Drives a robot's tool flange across its wrist. Datum: wrist centre, distances along the shaft.
- Bearings: 12 × 24 × 6 from −18; 30 × 47 × 9 from 24; 15 × 35 × 11 from 66.5.
- Spacer: bore 12.4, outside 16, from −12 to 14.5, between the 12 mm bearing and the mitre gear.
- Mitre gear: bore 12, back face at 24, tooth middle at 18.5 on a 18.5 mm radius. Driven by three Ø5 pins on a 21 mm circle.
- Crown wheel: bore 19, Ø40 hub face at 50, behind a 0.5 mm shim; its top is at 66. Six M5 screws and three Ø5 dowels on a 30 mm circle.
- Lip seal for a 40 mm shaft, 34.5 to 38.5; it is fitted after the shaft and before the crown wheel, from the crown wheel's side.
- The shaft enters from that side through a 48 mm bore.
- Peak torque 50 N m, reversing. Oil on the crown wheel's side of the seal, oil mist from outside on the other.
- 1,500 a year.

The torque enters at the crown wheel and leaves at the mitre gear's pins, so the thick part of the shaft lies between them: Ø40 stepping down to Ø30. At Ø30, less the pins' holes, it twists with 50,000 / 4,900 mm³ = 10 MPa. Each pin takes 50 / 0.0105 / 3 = 1.6 kN.

The Ø12 tail carries no torque, but it steadies the mitre gear. The tooth force is 50 / 0.0185 = 2.7 kN. With the bearings 43.5 mm apart it bends the tail by 2.7 × 10 / 43.5 × 33.5 = 21 N m, or 120 MPa from the tangential force alone. That calls for quenched and tempered 42CrMo4.

The Ø40 length is both the seal's track and the flange for the crown wheel. A cone down to 36.8 mm at its end leads the seal's lip on. Every step is under 48 mm, so the shaft goes in from one side.

It is turned from bar, drilled from both ends, tapped for the crown wheel's screws, and its seats and the seal's track are ground, the track by plunging, so that no lead pumps oil past the lip.

The model, in FreeCAD:

```python
"""Cross shaft. z = 0 lies 48 mm from the wrist centre, towards the crown wheel: add 48 to a z for the brief's distance."""

import math
import FreeCAD as App
import Part
from FreeCAD import Vector

Z = Vector(0, 0, 1)
PITCH = {3: 0.5, 4: 0.7, 5: 0.8, 6: 1, 8: 1.25, 10: 1.5, 12: 1.75, 16: 2, 20: 1.5, 32: 1.5}  # ISO 261 coarse, but 20 and 32 are cable gland threads to EN 60423
LEAD_IN = 0.5
SEATED = 0.01  # the mean grip of a bearing on a k5 seat
GRIP = 0.02  # of a pressed dowel, ring or hub


class Holes:
    """Like holes. out points out of the metal; kind is ream or tap."""

    def __init__(self, spots, out, d, depth, kind):
        self.spots = spots
        self.out = out
        self.d = d
        self.depth = depth
        self.kind = kind


def polar(r, angle):
    return r * math.cos(math.radians(angle)), r * math.sin(math.radians(angle))


def evenly(count, start=0):
    return tuple(start + 360 * k / count for k in range(count))


def circle_of(z, diameter, angles):
    return [Vector(*polar(diameter / 2, a), z) for a in angles]


def centres(a, b):
    return a[0] * (a[1] + b[1]) / 2


BEARINGS = {"6900": (10, 22, 6), "6901": (12, 24, 6), "6804": (20, 32, 7), "6906": (30, 47, 9), "NK18": (15, 26, 16), "HK1512": (15, 21, 12),
            "71901": (12, 24, 6), "7202": (15, 35, 11), "7002DB": (15, 32, 18), "7006DB": (30, 55, 26), "71914": (70, 100, 16)}
WRIST_SEAL = (40, 50, 4)
SEAL_LEAD = (36.8, 3.5)  # DIN 3760: the cone that leads a lip on to a 40 shaft, its small end and its length
SHIM = 0.5  # as drawn; each is picked from 0.3 to 0.7 in steps of 0.02, to set one bevel gear's mounting distance or a pair of bearings' preload
FRONT_PINION, SIDE_WHEEL = (1, 38), (1, 58)  # module, teeth
SIDE_Y = centres(FRONT_PINION, SIDE_WHEEL)
CROWN_BACK = 66
CROWN_HUB = WRIST_SEAL[0]
MITRE_BACK = 24
MITRE_BORE = 12
CROWN_CIRCLE = 30
MITRE_CIRCLE = 21
PIN = 5
TIP_BEARING_Y = 12


def turn(profile):
    """Revolves a profile of (radius, height) about the z axis."""
    points = [Vector(r, 0, z) for r, z in profile]
    return Part.Face(Part.makePolygon(points + points[:1])).revolve(Vector(0, 0, 0), Z, 360)


def stepped(start, steps, edge=LEAD_IN):
    """The profile of a shaft from its steps of (diameter, end), with both ends chamfered; a cone has its other diameter third."""
    points, z = [], start
    for d, end, *cone in steps:
        for p in ((d / 2, z), ((cone or [d])[0] / 2, end)):
            if p not in points:
                points.append(p)
        z = end
    (r0, z0), (r1, z1) = points[0], points[-1]
    return [(r0 - edge, z0), (r0, z0 + edge), *points[1:-1], (r1, z1 - edge), (r1 - edge, z1), (0, z1), (0, z0)]


def drill_depth(holes):
    """How deep the drill's full diameter goes: past a blind thread or reamed length."""
    return holes.depth + {"ream": 1, "tap": 2.5 * PITCH.get(holes.d, 0)}[holes.kind]


def drill_size(holes):
    return {"ream": round(holes.d - 0.2, 1), "tap": round(holes.d - PITCH.get(holes.d, 0) + 0.01, 1)}[holes.kind]


def drill(shape, *patterns):
    for holes in patterns:
        for p in holes.spots:
            shape = shape.cut(Part.makeCylinder(drill_size(holes) / 2, drill_depth(holes), p, -holes.out))
            shape = shape.cut(Part.makeCylinder(holes.d / 2, holes.depth, p, -holes.out))
    return shape


CROWN_SEAT_Z = 2
CROWN_TOP = CROWN_BACK - SIDE_Y
CROWN_BORE = 19
SHOULDER_OF_CROWN, COVER_BEARING_Z = CROWN_SEAT_Z - SHIM, CROWN_TOP + 0.5
CROWN_STEPS = [(CROWN_HUB, SHOULDER_OF_CROWN - SEAL_LEAD[1]), (CROWN_HUB, SHOULDER_OF_CROWN, SEAL_LEAD[0]), (CROWN_BORE - SEATED, COVER_BEARING_Z), (BEARINGS["7202"][0] + SEATED, COVER_BEARING_Z + BEARINGS["7202"][2])]
MITRE_SEAT, CROSS_TIP_Z = MITRE_BORE + SEATED, -SIDE_Y - TIP_BEARING_Y - BEARINGS["71901"][2]
CROSS_SHOULDER_Z = MITRE_BACK - SIDE_Y + BEARINGS["6906"][2]
CROSS_SHAFT_PROFILE = stepped(CROSS_TIP_Z, [(MITRE_SEAT, MITRE_BACK - SIDE_Y), (BEARINGS["6906"][0] + SEATED, CROSS_SHOULDER_Z), (35, CROSS_SHOULDER_Z + 1), *CROWN_STEPS])
CROSS_SHAFT_TAPS = Holes(circle_of(SHOULDER_OF_CROWN, CROWN_CIRCLE, evenly(6, 30)), Z, 5, 9, "tap")
# the bore centres a crown wheel and the screws' grip drives it; its dowels back them up, bedded in retaining compound once the shim is picked
CROSS_SHAFT_DOWELS = Holes(circle_of(SHOULDER_OF_CROWN, CROWN_CIRCLE, evenly(3, 60)), Z, PIN - GRIP, 6.5, "ream")
# three spring pins carry each mitre gear's torque: they give to the holes' pitch error, and leave no play
CROSS_SHAFT_PINS = Holes(circle_of(MITRE_BACK - SIDE_Y, MITRE_CIRCLE, evenly(3)), -Z, PIN, 7, "ream")

shaft = turn(CROSS_SHAFT_PROFILE)
shaft = drill(shaft, CROSS_SHAFT_TAPS, CROSS_SHAFT_DOWELS, CROSS_SHAFT_PINS)

result = shaft
Part.show(result)
```
